In a walking toy, this link steers the top of the middle leg from a fixed pin on the body. Each toy needs one a side: 100,000 a year.

All depths are measured outward from the outer face of the front leg, which turns on the same fixed pin (mm).
- Fixed pin: 4.3 across, with a head 7.4 by 2.6 whose underside is at 4.3.
- Middle leg: its eye is about 4.5 across with a keyhole for a 7.4 by 2.6 head. It lies from 4.3 to 9.4, 29 from the fixed pin.
- Front leg: must be kept from leaning outward.
- Another link moves between 2.2 and 4.2. Its edge comes within 5.0 of the centre of the middle leg's joint, measured sideways from this link.
- A third link moves between 0.1 and 2.1 and crosses this one. Its edge stays more than 7 from the centre of the fixed pin.
- A caught foot puts 25 N along the link.
- Joined by a child's hands, without loose fasteners.

The link has to share its layer with another, so it is a 2 mm bar lying from 2.2 to 4.2 mm. Between it and the front leg a gap remains, in which the third link moves; around the fixed pin a hub 2.1 mm long fills it to within 0.1 mm and limits the leg's lean. The hub is 8.6 mm across and so clears the third link by more than 2.7 mm. The hub is cut through in line with the keyhole, so the pin's head can pass.

At the other end a lobed pin is moulded on, long enough for the 5.1 mm eye with 0.2 mm of play. Windows beside the pin let the mould form the underside of the lobes without slides.

That end is 8 mm wide and oval. A round end of 4.9 mm radius, like the one at the eye, would leave only 0.1 mm to the passing link; this leaves about 0.9 mm.

The waist is 3.6 mm wide. Direct load and the pin's offset together give about 24 MPa there, well within ABS.

The part in CadQuery (millimetres):

```python
"""Tie link. Its hub bridges the layer of the link that crosses between the bar and the front leg, and keeps that leg from leaning outward.

The fixed pin's axis is at x = y = 0. z = 0 is the middle of the bar, 3.2 outward from the front leg's outer face, and +z points outward.
"""

import math
import cadquery as cq

RIB_DRAFT, SHUT_DRAFT = 0.6, 3
LONG_LINK = 29
LEG_T = 2.3
LINK_T = 2
LAYER_GAP = 0.1
EDGE_R = 0.5
LEG_HUB_L = 2.8
TIE_HUB_D = 8.6
PIN_D, EYE_D, LOBE_L, LOBE_W, LOBE_T, KEY_PLAY = 4.3, 4.5, 7.4, 2.6, 1.3, 0.4
LINK_R, LINK_WAIST = 4.9, 1.8
TIE_END_W, TIE_END_R = 8, 3.5  # the pin end is oval: it swings past another link in the same layer


def lean(height, angle):
    return height * math.tan(math.radians(angle))


def polar(start, length, angle):
    return (start[0] + length * math.cos(math.radians(angle)), start[1] + length * math.sin(math.radians(angle)))


def lobes(z):
    """The outline of the pin and its two lobes, at height z."""
    w = LOBE_W / 2
    root = math.sqrt((PIN_D / 2) ** 2 - w**2)  # where a lobe leaves the round pin
    tip = LOBE_L / 2 - w
    return (
        cq.Workplane("XY", origin=(LONG_LINK, 0, z))
        .moveTo(root, -w)
        .lineTo(tip, -w)
        .threePointArc((LOBE_L / 2, 0), (tip, w))
        .lineTo(root, w)
        .threePointArc((0, PIN_D / 2), (-root, w))
        .lineTo(-tip, w)
        .threePointArc((-LOBE_L / 2, 0), (-tip, -w))
        .lineTo(-root, -w)
        .threePointArc((0, -PIN_D / 2), (root, -w))
        .close()
    )


HEAD_Z = LINK_T / 2 + LEG_T + 2 * LAYER_GAP  # where the lobes would begin for an eye only LEG_T thick
TIE_HEAD_Z = HEAD_Z + LEG_HUB_L  # underside of this link's lobes

# the waisted side of the link, at -y
flank, neck = 60, 10.5
points = [polar((0, 0), LINK_R, -flank), (neck, -LINK_WAIST - 0.25), (LONG_LINK / 2, -LINK_WAIST)]
points += [(LONG_LINK - x, y) for x, y in points[1::-1]]
side = cq.Edge.makeSpline(
    [cq.Vector(*p) for p in points],
    tangents=[cq.Vector(*polar((0, 0), 1, 90 - flank)), cq.Vector(*polar((0, 0), 1, flank - 90))],
)

# where the rounded corner of the oval end touches the side
corner_y = TIE_END_R - TIE_END_W / 2
low, high = side.paramAt(0.5), side.paramAt(1)
for _ in range(50):
    touch = (low + high) / 2
    if side.positionAt(touch, mode="parameter").y + TIE_END_R * side.tangentAt(touch, mode="parameter").x > corner_y:
        low = touch
    else:
        high = touch
start = side.positionAt(touch, mode="parameter")
along = side.tangentAt(touch, mode="parameter")
flat_start = (start.x - TIE_END_R * along.y, -TIE_END_W / 2)

# where the other corner touches the round end
reach = LINK_R - TIE_END_R
corner_dx = math.sqrt(reach**2 - corner_y**2)
flat_end = (LONG_LINK + corner_dx, -TIE_END_W / 2)
end = (LONG_LINK + corner_dx * LINK_R / reach, corner_y * LINK_R / reach)

# outline of the link
half = [
    side.trim(side.paramAt(0), touch),
    cq.Edge.makeTangentArc(start, along, cq.Vector(*flat_start)),
    cq.Edge.makeLine(cq.Vector(*flat_start), cq.Vector(*flat_end)),
    cq.Edge.makeTangentArc(cq.Vector(*flat_end), cq.Vector(1, 0), cq.Vector(*end)),
]
pin_end = cq.Edge.makeThreePointArc(
    cq.Vector(*end), cq.Vector(LONG_LINK + LINK_R, 0), cq.Vector(end[0], -end[1])
)
eye_end = cq.Edge.makeThreePointArc(
    cq.Vector(*polar((0, 0), LINK_R, flank)), cq.Vector(-LINK_R, 0), cq.Vector(*polar((0, 0), LINK_R, -flank))
)
outline = cq.Wire.assembleEdges(half + [pin_end] + [e.mirror("XZ") for e in reversed(half)] + [eye_end])

# a flat member about z = 0 with rounded edges
plate = (
    cq.Workplane("XY")
    .add(outline)
    .toPending()
    .extrude(LINK_T)
    .translate((0, 0, -LINK_T / 2))
    .faces("<Z or >Z")
    .edges()
    .fillet(EDGE_R - 0.1)
)

# keyhole
eye = cq.Workplane("XY", origin=(0, 0, -LINK_T)).circle(EYE_D / 2).extrude(2 * LINK_T)
key = cq.Workplane("XY", origin=(0, 0, -LINK_T)).slot2D(LOBE_L + KEY_PLAY, LOBE_W + KEY_PLAY).extrude(2 * LINK_T)

# the openings through which the mould forms the underside of the lobes
spread = 2 * (lean(TIE_HEAD_Z - LINK_T / 2, SHUT_DRAFT) + lean(LINK_T, RIB_DRAFT)) + 0.02
windows = (
    cq.Workplane("XY", origin=(LONG_LINK, 0, -LINK_T / 2))
    .slot2D(LOBE_L + spread, LOBE_W + spread)
    .extrude(LINK_T, taper=RIB_DRAFT)
)

# the pin, and its lobes with a lead-in
pin = (
    cq.Workplane("XY", origin=(LONG_LINK, 0, -LINK_T / 2))
    .circle(PIN_D / 2)
    .extrude(TIE_HEAD_Z + LINK_T / 2)
)
lead = 0.4
head = lobes(TIE_HEAD_Z).extrude(LOBE_T - lead)
tip = lobes(TIE_HEAD_Z + LOBE_T - lead).extrude(lead, taper=40)

link = plate.cut(eye).cut(key).cut(windows).union(pin).union(head).union(tip)
for face, depth, way in ((-LINK_T / 2, 0.8, 1), (TIE_HEAD_Z + LOBE_T, 0.5, -1)):  # a dimple in each end of the pin
    dimple = cq.Solid.makeCone(
        0.6, 0.6 - lean(depth, 10), depth, cq.Vector(LONG_LINK, 0, face), cq.Vector(0, 0, way)
    )
    link = link.cut(cq.Workplane(obj=dimple))

hub_l = LINK_T + LAYER_GAP
hub = (
    cq.Workplane("XY", origin=(0, 0, -LINK_T / 2 - hub_l))
    .circle(TIE_HUB_D / 2)
    .circle(EYE_D / 2)
    .extrude(hub_l)
    .cut(cq.Workplane("XY").box(2 * TIE_HUB_D, LOBE_W + KEY_PLAY, 4 * LINK_T))
)

result = link.union(hub)
```
